120 a year are needed of the fitting that joins one upright of a camera cage to two cross bars.

Datum: the upright's axis at the height of the bars.
- Upright: round, 15 mm, phenolic tube with a 1.5 mm wall. It ends 15 mm below the datum and is fixed for good. A 3.4 mm hole crosses it at the datum, parallel to the bars.
- Bars: round, 15 mm, the same kind of tube. Their axes lie 30 mm before and behind the datum, square to the upright. They run right through and end 14 mm outside the datum.
- The bars must come out for repair; their screws are reached from below.
- Load: 53 N along the upright. When the camera looks straight down in a hard manoeuvre, 5 N m twist the pair of bars against the upright.
- It swings with the camera, so mass matters.

Three tubes cross here in two directions and must stay square, so one solid block of 6061-T6 is milled for them, with the bar bores reamed in the same set-up as the profile.

The block is 20 mm thick, which lets the bars stand out 4 mm. It is 90 mm long. In the middle it is 30 mm high, to give the upright a long bonded seat of 15.1 mm bore, with an M3 cross screw through the tube as a safeguard. Toward the ends 21 mm of height is enough for the bars.

The bars sit in 15.05 mm bores. A 1.5 mm slit opens each one outward, and an M3 screw from below pinches it, so a broken bar can be drawn out.

The twist puts 5 N m / 60 mm = 83 N on each bar, a light load. Two 10 mm holes between upright and bars therefore take out metal and leave walls of about 2.5 mm.

The part in build123d (millimetres):

```python
"""Bottom corner."""

from build123d import *

CLEAR = {2: 2.4, 2.5: 2.9, 3: 3.4, 4: 4.5, 5: 5.5, 6.35: 6.8, 8: 8.6, 12: 12.5}
LEAD_IN = 0.5
BOND = 0.1  # room for epoxy in a socket, on the diameter
SLIP = 0.05  # play of a clamp before it is drawn shut
SLIT = 1.5
ROD_D = 15
BAR_Y = 30
CORNER_W = 20
CORNER_H = 30
ROD_EYE = 21
ROD_PINCH = 11
LOW = (Align.CENTER, Align.CENTER, Align.MIN)
HIGH = (Align.CENTER, Align.CENTER, Align.MAX)
CUT = Mode.SUBTRACT
DOWN = Rot(180, 0, 0)
RIGHT = Rot(0, 90, 0)


def both(points):
    return [(side * x, y) for x, y in points for side in (1, -1)]


def symmetric(half):
    return half + [(-x, y) for x, y in reversed(half)]


def drilled(points, diameter):
    with Locations(*points):
        Circle(diameter / 2, mode=CUT)


def bored(diameter, depth, through=False):
    """A bore with a lead-in at each mouth, sunk at the current places."""
    Cylinder(diameter / 2, depth, align=HIGH, mode=CUT)
    Cone(diameter / 2, diameter / 2 + LEAD_IN, LEAD_IN, align=HIGH, mode=CUT)
    if through:
        with Locations((0, 0, -depth)):
            Cone(diameter / 2 + LEAD_IN, diameter / 2, LEAD_IN, align=LOW, mode=CUT)


def pinched(size, across):
    """The hole of a pinch screw, sunk at the current places: clear down to the slit, tapped beyond it."""
    Cylinder(CLEAR[size] / 2, across / 2, align=HIGH, mode=CUT)
    Cylinder(size / 2, across, align=HIGH, mode=CUT)


def bar_clamps(wide, screws):
    """Bores, slits and pinch screws for both bottom bars, which run along x."""
    for side in (1, -1):
        with Locations(Pos(wide / 2, side * BAR_Y, 0) * RIGHT):
            bored(ROD_D + SLIP, wide, through=True)
        with Locations(*[Pos(x, side * (BAR_Y + ROD_PINCH), -ROD_EYE / 2) * DOWN for x in screws]):
            pinched(3, ROD_EYE)
        with Locations((0, side * (BAR_Y + ROD_PINCH), 0)):
            Box(wide, 2 * ROD_PINCH, SLIT, mode=CUT)


end, eye = BAR_Y + ROD_PINCH + 4, ROD_EYE / 2
upper = [(end, eye), (18, eye), (11, CORNER_H / 2)]
with BuildPart() as corner:
    with BuildSketch(Plane.YZ) as side:
        Polygon(*symmetric([(y, -z) for y, z in reversed(upper)] + upper), align=None)
        fillet([v for v in side.vertices() if abs(v.X) < end - 1], 5.5)
        fillet([v for v in side.vertices() if abs(v.X) > end - 1], 1)
        drilled(both([(BAR_Y / 2, 0)]), 10)  # for lightness
    extrude(amount=CORNER_W / 2, both=True)
    bar_clamps(CORNER_W, [0])
    with Locations((0, 0, CORNER_H / 2)):
        bored(ROD_D + BOND, CORNER_H, through=True)
    with Locations(Pos(CORNER_W / 2, 0, 0) * RIGHT):
        Cylinder(CLEAR[3] / 2, CORNER_W, align=HIGH, mode=CUT)  # cross screw through the upright

result = corner.part
```
